This shaft turns a gripper head by 180° and takes four air channels and six wires through its middle. Measure z from the head's end; sizes in mm.

- Bearings 25 × 37 × 7 at z 7.5 to 14.5 and 39.5 to 46.5, the second held by a circlip.
- Two opposed racks at z = 27.5: module 1.5, 20°, pitch lines 15 from the axis, 47.1 stroke for the half turn.
- Seals on a 24 track at z = 54.5, 62, 69.5, 77 and 84.5, with an air channel midway between each pair. From the head on, the channels feed the ducts at 45°, 135°, 225° and 315° in turn.
- Head flange at z = 0: air at radius 8.25, at 45°, 135°, 225° and 315°, through hollow pins 4.5 across and 4 deep; M3 screws between them; flats 22.5 apart, facing 0° and 180°, each in line with a tooth.
- Slip ring rotor in a rubber bush, 8.5 across, in the last 6 of the tail, which ends at z = 88.5.
- Torque 11.8 N m, reversing.

Half a turn for 47.1 mm of rack means a 30 mm pitch circle, so 20 teeth. Teeth and seal track need a hard surface over a tough core, hence 16MnCr5: turned, drilled and hobbed soft, then case hardened and ground.

An 8 mm bore runs right through for the wires and squeezes the rotor's bush. The four ducts around it are too long to drill comfortably from one end, so they are drilled 47 mm from the head and 42 mm from the tail, and meet. Set screws close the tail ends. At 4.2 mm across they leave about 2 mm to the bore and 1.6 mm to the seal track; the air inlets' coves cut that to 1.15 mm, and the set screws' threads to 1.25 mm. Carbon from both sides would harden such walls nearly through and make the threads brittle, so the ducts and all threads, the M3 ones too, are stopped off before case hardening.

Each air inlet lies in a rounded cove 0.5 mm deep, so a seal passing over it in assembly doesn't meet a sharp hole. The flats only set the flange's angle; the pins take the torque.

The model, in CadQuery:

```python
"""Pinion shaft. Its head end lies at z = 7.5, so each z here is 7.5 more than in the brief."""

import math
import cadquery as cq

SIDES = (-1, 1)
PITCH = {3: 0.5, 4: 0.7, 5: 0.8, 6: 1.0}
POINT = 140
LEAD = 0.5  # lead-in of bores, spigots and seats
AIR_D, PORT_M = 2.5, 5
BORE_W = 35
BEARING_BORE = 25
BEARING_W = 7
BEARING_AT = (15, 47)
JOURNAL_D = BEARING_BORE + 0.01
SHAFT_CLIP_D = 23.9
SHAFT_CLIP_SLOT = 1.3
MODULE, TEETH, PRESSURE_ANGLE, BACKLASH = 1.5, 20, 20, 0.08
PITCH_R = MODULE * TEETH / 2
SHAFT_ENDS, SHOULDER_D, GEAR_FACE = (7.5, 96), 28.4, 18
TAIL_D, TAIL_FROM, CABLE_BORE = 24, 57, 8
DRIVE_FLAT, FLAT_PLAY = 11.25, 0.04  # the flange's flats; the shaft's lie this much further in; four screws clamp the joint, and four pins take its torque
SHAFT_FLAT = DRIVE_FLAT - FLAT_PLAY
DUCT_R, INLET_COVE = 8.25, (4, 0.5)  # each air inlet lies in a cove, so that no seal meets its edge
DUCT_ANGLES, HUB_ANGLES = (45, 135, 225, 315), (0, 90, 180, 270)
DUCT_PIN_D = 4.5
DUCT_PIN_SEATS = (4, 4.5)
SEAL_PITCH = 7.5
SEALS_W = [62 + k * SEAL_PITCH for k in range(5)]
AIR_W = [w + SEAL_PITCH / 2 for w in SEALS_W[:-1]]


def polar(r, angle):
    return r * math.cos(math.radians(angle)), r * math.sin(math.radians(angle))


def turned(outline):
    """Revolves an outline of (radius, z) points about the z axis."""
    return cq.Workplane("XZ").polyline(outline).close().revolve(360, (0, 0, 0), (0, 1, 0))


GEAR_ENDS = (BEARING_AT[0] + BEARING_W, BEARING_AT[1])
SHAFT_CLIP_W = BEARING_AT[1] + BEARING_W + SHAFT_CLIP_SLOT / 2


def shaft_outline():
    journal, tail, tip = JOURNAL_D / 2, TAIL_D / 2, PITCH_R + MODULE
    return [
        (journal - LEAD, SHAFT_ENDS[0]), (journal, SHAFT_ENDS[0] + LEAD), (journal, GEAR_ENDS[0]), (SHOULDER_D / 2, GEAR_ENDS[0]),
        (SHOULDER_D / 2, BORE_W - GEAR_FACE / 2), (tip, BORE_W - GEAR_FACE / 2), (tip, BORE_W + GEAR_FACE / 2), (SHOULDER_D / 2, BORE_W + GEAR_FACE / 2),
        (SHOULDER_D / 2, GEAR_ENDS[1]), (journal, GEAR_ENDS[1]), (journal, TAIL_FROM), (tail, TAIL_FROM + LEAD), (tail, SHAFT_ENDS[1] - 1.5), (tail - LEAD, SHAFT_ENDS[1]),
    ]


def involute_gear(length):
    base, root = PITCH_R * math.cos(math.radians(PRESSURE_ANGLE)), PITCH_R - 1.25 * MODULE
    roll = lambda r: math.degrees(math.tan(math.acos(base / r)) - math.acos(base / r))
    half = 90 / TEETH - math.degrees(BACKLASH / 2 / PITCH_R) + roll(PITCH_R)
    radii = [base + (PITCH_R + MODULE + 0.1 - base) * k / 5 for k in range(6)]
    flanks = [[polar(r, side * (half - roll(r))) for r in radii] for side in SIDES]
    tooth = (
        cq.Workplane("XY")
        .spline(flanks[0])
        .lineTo(*flanks[1][-1])
        .spline(flanks[1][-2::-1], includeCurrent=True)
        .lineTo(*polar(root - 0.5, half))
        .lineTo(*polar(root - 0.5, -half))
        .close()
        .extrude(length)
    )
    gear = cq.Workplane("XY").circle(root).extrude(length)
    for k in range(TEETH):
        gear = gear.union(tooth.rotate((0, 0, 0), (0, 0, 1), k * 360 / TEETH))
    return gear


shaft = involute_gear(SHAFT_ENDS[1]).intersect(turned([(0, SHAFT_ENDS[0]), *shaft_outline(), (0, SHAFT_ENDS[1])]))

# clip groove
shaft = shaft.cut(
    cq.Workplane("XY", origin=(0, 0, SHAFT_CLIP_W - SHAFT_CLIP_SLOT / 2))
    .circle(SHOULDER_D / 2)
    .circle(SHAFT_CLIP_D / 2)
    .extrude(SHAFT_CLIP_SLOT)
)

# inlet coves
for w in AIR_W:
    cove = (
        cq.Workplane("XZ")
        .moveTo(TAIL_D / 2 + INLET_COVE[0] - INLET_COVE[1], w)
        .circle(INLET_COVE[0])
        .revolve(360, (0, 0, 0), (0, 1, 0))
    )
    shaft = shaft.cut(cove)

# two flats clock the output flange
for side in SIDES:
    flat = cq.Workplane("XY").box(BEARING_BORE, BEARING_BORE, BEARING_AT[0], centered=(True, True, False))
    shaft = shaft.cut(flat.translate((side * (SHAFT_FLAT + BEARING_BORE / 2), 0, 0)))

# cable bore, and ducts with a port thread at the top and a pin seat at the bottom
top = cq.Workplane("XY", origin=(0, 0, SHAFT_ENDS[1]))
bottom = cq.Workplane(cq.Plane(origin=(0, 0, SHAFT_ENDS[0]), xDir=(1, 0, 0), normal=(0, 0, -1)))
ducts = [polar(DUCT_R, a) for a in DUCT_ANGLES]
shaft = (
    shaft.copyWorkplane(top)
    .pushPoints([(0, 0)])
    .cskHole(CABLE_BORE, CABLE_BORE + 2 * LEAD, 90)
    .copyWorkplane(top)
    .pushPoints(ducts)
    .cboreHole(PORT_M - PITCH[PORT_M], PORT_M, 5.3)
    .copyWorkplane(bottom)
    .pushPoints(ducts)
    .hole(DUCT_PIN_D, DUCT_PIN_SEATS[0])
)

# flange threads
thread = round(4.7 + 1.6 * PITCH[3], 1)
depth = round(thread + 1.7 * PITCH[3], 1)
drill_r = (3 - PITCH[3]) / 2
tip = drill_r / math.tan(math.radians(POINT / 2))
tapped = turned([(0, 0), (3 / 2, 0), (3 / 2, thread), (drill_r, thread), (drill_r, depth), (0, depth + tip)])
for a in HUB_ANGLES:
    shaft = shaft.cut(tapped.translate((*polar(DUCT_R, a), SHAFT_ENDS[0])))

# air inlets, one to each duct
for a, w in zip(DUCT_ANGLES, AIR_W):
    inlet = (
        cq.Workplane(cq.Plane(origin=(*polar(DUCT_R, a), w), xDir=(0, 0, 1), normal=(*polar(1, a), 0)))
        .circle(AIR_D / 2)
        .extrude(TAIL_D / 2 - DUCT_R + 0.5)
    )
    shaft = shaft.cut(inlet)

result = shaft
```
